- Seals the lid of a dust bin under up to 27 kPa of suction, and keeps dusty air from passing over the filter. Owners open the lid every week.
- Coordinates x, y, z in mm; z up.
- Bin outline, outside: (−80, −53), (28, −53), (28, 9), (66, 9), (66, 46.5), (−42, 46.5), (−42, −7.5), (−80, −7.5); outer corners radius 4. Wall 1.8, top at z 90.5.
- The lid's spigot follows the wall 1.25 inside it and ends at z 88.
- Inside, tops at z 87.2: a partition at x −30.5 to −27.8, joined at y 9.4 to 11.1 to the wall at x −42; the filter's foam, y 29.5 to 33.5; a partition at x 38.8 to 41.5, running back to the rear wall. These are widths at the foot; draft narrows both partitions to 1.6 at the top, and the joining wall to 1.1, y 9.7 to 10.8. The lid has a rib at z 88 above this line.
- Nothing else holds the lid shut when the bin is out of the robot.
- Fine dust; 200,000 a year.

Two seals are needed, one round the rim and one across the bin. Both belong to the lid, so one TPU moulding carries them and is bonded to the spigot. TPU resists wear from weekly opening, and injection moulding gives the stepped outline in one shot.

- A band 1 mm thick and 3.5 mm high surrounds the spigot. In the 1.25 mm gap it slides in freely.
- Apart from the strip's two ends, only a rib 1 mm high touches the bin wall. There the rubber is 1.55 mm thick, so the gap squeezes it by 0.3 mm, a fifth. That seals and also grips the lid while the suction is off; in use the suction presses the lid down.
- A flat strip, 1 mm thick, runs under the lid's rib along the partitions and over the filter's foam. Its underside is at z 87.0 against tops at 87.2, again a fifth of squeeze. At the strip's two ends the rib runs down to z 87.0, 1.55 mm thick there too and as wide as the strip. With the band alone there, dust would bypass the filter: outside the band, between the partition's top and the rib, a slot 0.2 mm wide and 1.1 mm high would stay open along the bin wall.

The model, in CadQuery:

```python
"""Bin gasket. A band round the lid's spigot; the bin squeezes its rib by a fifth, and that grip also holds the lid on. A strip of it seals the clean side, and the rib runs down to the strip's two ends."""

import cadquery as cq

DRAFT = 0.6
THIN = 1.8
BIN_REAR = (-42, 66, 9, 46.5)
BIN_NOSE = (-80, 28, -53, -7.5)
BIN_TOP = 90.5
FILTER = (-26.5, 37.5, 27, 36)
FILTER_Z = (35.2, 85.2)
FILTER_FOAM = 2


def outline(*points):
    """A closed outline."""
    return cq.Sketch().polygon([*points, points[0]])


def plate(sketch, start, end, draft=0):
    """Extrudes from one level to another, narrowing by the draft on the way."""
    return cq.Workplane("XY", origin=(0, 0, start)).placeSketch(sketch).extrude(end - start, taper=draft)


def bin_plan(by=0.0):
    (x0, x1, y0, y1), (right, left, front, rear) = BIN_REAR, BIN_NOSE
    plan = outline((right - by, front - by), (left + by, front - by), (left + by, y0 - by), (x1 + by, y0 - by), (x1 + by, y1 + by), (x0 - by, y1 + by), (x0 - by, rear + by), (right - by, rear + by))
    # the two inner corners stay sharp
    return plan.vertices("<X or >X or <Y or >Y").fillet(4 + by).reset()


FILTER_TOP, GASKET_GAP, GASKET_T = FILTER_Z[1] + FILTER_FOAM, 1.25, 1.55
PARTITIONS = ((FILTER[0] - 4, FILTER[0] - 1.3), (FILTER[1] + 1.3, FILTER[1] + 4))
FOAM_Y = (FILTER[2] + 2.5, FILTER[3] - 2.5)


def clean_side():
    """The line along which the lid seals the clean side: over the partitions and the filter."""
    (a, b), (c, d), front = *PARTITIONS, BIN_REAR[2] + 0.2
    return outline((-50, front), (b, front), (b, FOAM_Y[0]), (d, FOAM_Y[0]), (d, 50), (c, 50), (c, FOAM_Y[1]), (a, FOAM_Y[1]), (a, front + 2.2), (-50, front + 2.2))


seat = -THIN - GASKET_GAP


def rib(start, end):
    return plate(bin_plan(seat + GASKET_T), start, end).cut(plate(bin_plan(seat + 0.4), start, end))


band = plate(bin_plan(seat + 1), BIN_TOP, FILTER_TOP - 0.2).cut(plate(bin_plan(seat), BIN_TOP, FILTER_TOP - 0.2, DRAFT))
strip = plate(clean_side(), FILTER_TOP + 0.8, FILTER_TOP - 0.2).intersect(plate(bin_plan(seat + 0.5), FILTER_TOP + 0.8, FILTER_TOP - 0.2))
# keeps dust from passing the strip's ends along the bin wall
rib_ends = rib(BIN_TOP - 2.2, FILTER_TOP - 0.2).intersect(plate(clean_side(), BIN_TOP - 2.2, FILTER_TOP - 0.2))

result = band.union(strip).union(rib(BIN_TOP - 1.2, BIN_TOP - 2.2)).union(rib_ends)
```
